Through this side wall of a magazine cabinet a star loaded with grinding wheels slides out; where it crosses the wall it sweeps 445 mm above and below a line 570 mm over the wall's lower edge, and with its carriage it fills the depth from 74 to 542 mm behind the front edge. The wall closes a cabinet 615 mm deep and 1,192 mm high with rear corners rounded to 42 mm, and is welded to it. Outside it stands a shutter frame of 50 mm wide tubes, with post centres 25 and 575 mm from the front edge and a lintel centred 1,175 mm up, tapped M5 at eleven places; 40 walls a year, in oil spray.

What passes through sets the opening: 890 mm of height and 468 mm of depth at the least. I open the wall right up to the frame's inner edges, 500 mm deep and 1,130 mm high. That leaves 24 mm in front of the nearest wheel rim, 8 mm behind the carriage and more than 100 mm above and below the star, and no sheet edge stands inside the frame to catch a wheel.

What remains is a narrow border, only 20 mm at the bottom. It would be floppy alone, but it is welded to the cabinet on one side and backed by the tubes on the other, so 2 mm DC01 is enough.

The wall is a flat laser-cut blank without a fold. Its eleven screw holes are 6.6 mm for M5, because a welded frame and a welded cabinet won't agree to a few tenths. The opening's corners have a 3 mm radius, and the sheet is coated with the finished cabinet.

The model, in CadQuery:

```python
"""Right wall."""

import cadquery as cq

CLEAR = {3: 3.4, 4: 4.5, 5: 5.5, 6: 6.6, 8: 9, 10: 11}


def grid(xs, ys):
    return [(x, y) for y in ys for x in xs]


BED_Y = 173
BED_T = 18
BEAM_D = 50
BEAM_FACED = 1
BEAM_Y = BED_Y + BED_T - BEAM_FACED
SHEET = 2
BACK_PLATE_Y = BEAM_Y + BEAM_D
BACK_PLATE_T = 3
WALL_Y = BACK_PLATE_Y + BACK_PLATE_T
FRONT_Y = -370
FLOOR_Z = -568
ROOF_Z = 620
COVE_R = 40
OPENING = (-320, 180, -550, 580)  # y from, y to, z from, z to
TUBE_H = 50
POST_SCREWS, LINTEL_SCREWS = (-535, -175, 150, 475), (170, 15, -140, -295)
POST_YS, LINTEL_Z = (OPENING[0] - TUBE_H / 2, OPENING[1] + TUBE_H / 2), OPENING[3] + TUBE_H / 2
FRAME_SCREWS = [*grid(POST_YS, POST_SCREWS)[1:], *grid(LINTEL_SCREWS, [LINTEL_Z])]  # none at the front post's foot, where the cabinet's sloping front sheet is in the way


def plate(x0, x1, y0, y1):
    return cq.Workplane("XY").box(x1 - x0, y1 - y0, SHEET, centered=False).translate((x0, y0, 0))


def holes(points, d):
    """Round holes, as a tool to cut from the sheet."""
    return cq.Workplane("XY").pushPoints(points).circle(d / 2).extrude(SHEET)


def make_right_wall():
    """X is the cabinet's y, toward the rear, and Y its z, upward. The front edge is at X = -370, the lower edge at Y = -570,
    and the star's axis at Y = 0."""
    low, high, rear, cove = FLOOR_Z - SHEET, ROOF_Z + SHEET, WALL_Y + SHEET, COVE_R + SHEET
    wall = plate(FRONT_Y, rear, low, high)
    wall = wall.edges("|Z and <X").fillet(3)
    wall = wall.edges("|Z and >X").fillet(cove)
    opening = plate(*OPENING).edges("|Z").fillet(3)
    return wall.cut(opening).cut(holes(FRAME_SCREWS, CLEAR[6]))


result = make_right_wall()
```
